We need the deck that closes a small quadcopter's body and carries its battery. Datum: middle of the body, x right, y forward, z up from the deck's underside, mm.

It rests on eight posts with M2 threads at (±12, 58.4), (±10.7, 29), (±10.7, -24.2) and (±10, -48.4). Two camera plates push up tabs of 1.5 x 3.56, 1.84 high, at (±10.25, 34.6) and (±10.25, 52.8). Between them a 12 mm lens reaches 16 ahead of a pivot at y 42.5, z -14, and tilts up to 40°.

A 58 x 30 pack of 58 g lies centred on top, on a 3 mm rubber pad that keeps it off the 1.2 mm high screw heads, under a 13.5 wide strap round the deck at y -5. At 3 g it pulls 1.7 N, and a 35 g camera on the nose 1 N. With the pack off, a USB plug of 10.6 x 8.5 must pass at (0.5, 18.3). An XT30 plug, 10.2 x 5.2, comes up at (0, -41.8). Radio parts sit right below. 3,000 a year, cheaply.

With under 3 N to carry, stiffness is no problem. What counts is a light, cheap sheet that does not screen the radio parts, so I use 2 mm phenolic laminate, routed in one set-up.

The lens shapes the nose. At 40° its upper edge stands at -14 + 16 sin 40° + 6 cos 40° = 0.9 mm above the underside, so the plate is open 15.6 mm wide ahead of y = 45, between two ears that hold the front screws. The strap gets a straight stretch 24.8 mm wide to lie on.

One window, 13.2 mm wide, passes the USB plug. The rear one widens toward the tail and is about 11 mm wide where the front edge of the XT30 plug comes through, so the deck lifts off without unsoldering. Two more windows save weight. The camera slots are 1.7 x 4 with rounded corners that bear on the tabs. The outline's upper edge is chamfered 0.3 mm, where hands touch it.

The part in CadQuery (millimetres):

```python
"""Top plate."""

import math
import cadquery as cq

PLATE_CHAMFER = 0.3
TOP_T = 2
M2_CLEAR = 2.2
STANDOFF_ROWS = [(12, 58.4), (10.7, 29), (10.7, -24.2), (10, -48.4)]
TAB_X = 10.25
TAB_YS = (34.6, 52.8)
TAB_SLOT_W, TAB_SLOT_L, TAB_SLOT_R = 1.7, 4, 0.55
TOP_HALF_W = 12.4
TOP_EDGE = [(0, 45, 0), (7.8, 45, 3), (7.8, 57, 3), (10.4, 61, 2), (14.4, 61, 2.4), (14.4, 51, 3), (13.4, 49, 3), (13.4, 36, 3), (14, 33, 3),
            (14, 25, 3), (TOP_HALF_W, 21, 3), (TOP_HALF_W, -18, 3), (13.6, -21, 3), (13.6, -27, 3), (TOP_HALF_W, -30, 3), (TOP_HALF_W, -44, 3),
            (13, -46, 3), (13, -51.4, 3), (7, -51.4, 2.5), (4.5, -48, 2), (0, -48, 0)]
TOP_MIDDLE_WINDOWS = [
    [(0, 39, 1.2), (6.3, 35.6, 1.2), (6.3, 29.6, 1.2), (0, 26.2, 1.2)],
    [(0, 23.4, 0), (6.6, 23.4, 1.2), (6.6, 10, 1.2), (0, 6.2, 1.2)],  # passes a USB Micro-B plug, 10.6 x 8.5
    [(0, 3, 1.2), (6.3, -0.4, 1.2), (6.3, -12, 1.2), (0, -15.4, 1.2)],
    [(0, -34.5, 0), (4, -34.5, 1.2), (7.4, -44.6, 1.2), (0, -44.6, 0)]]


def outline(corners):
    """The closed wire around a run of corners (x, y, radius)."""
    spots, runs = [cq.Vector(x, y) for x, y, _ in corners], []
    for k, (spot, corner) in enumerate(zip(spots, corners)):
        back, on = (spots[k - 1] - spot).normalized(), (spots[(k + 1) % len(spots)] - spot).normalized()
        half, r = back.getAngle(on) / 2, corner[2]
        if r:
            reach = r / math.tan(half)
            runs.append((spot + back * reach, spot + (back + on).normalized() * (r / math.sin(half) - r), spot + on * reach))
        elif half < math.pi / 2 - 1e-6:
            runs.append((spot,))
    last = runs[0][-1]
    wire = cq.Workplane("XY").moveTo(last.x, last.y)
    for run in runs[1:] + runs[:1]:
        if (run[0] - last).Length > 1e-6:
            wire = wire.lineTo(run[0].x, run[0].y)
        if len(run) == 3:
            wire = wire.threePointArc((run[1].x, run[1].y), (run[2].x, run[2].y))
        last = run[-1]
    return wire.close()


def flipped(corners, sx=-1, sy=1):
    return [(sx * x, sy * y, r) for x, y, r in corners]


def both_sides(half):
    """A right half, from the centre line to the centre line, closed by its mirror image."""
    return half + flipped(half[-2:0:-1])


def pairs(spots):
    return [(side * x, y) for x, y in spots for side in (1, -1)]


STANDOFFS = pairs(STANDOFF_ROWS)
TAB_SLOTS = pairs([(TAB_X, y) for y in TAB_YS])

plate = outline(both_sides(TOP_EDGE)).extrude(TOP_T).faces(">Z").edges().chamfer(PLATE_CHAMFER)
for half in TOP_MIDDLE_WINDOWS:
    plate = plate.cut(outline(both_sides(half)).extrude(TOP_T))

tab_slots = (
    cq.Workplane("XY")
    .pushPoints(TAB_SLOTS)
    .rect(TAB_SLOT_W, TAB_SLOT_L)
    .extrude(TOP_T)
    .edges("|Z")
    .fillet(TAB_SLOT_R)
)
standoff_holes = cq.Workplane("XY").pushPoints(STANDOFFS).circle(M2_CLEAR / 2).extrude(TOP_T)

result = plate.cut(tab_slots).cut(standoff_holes)
```
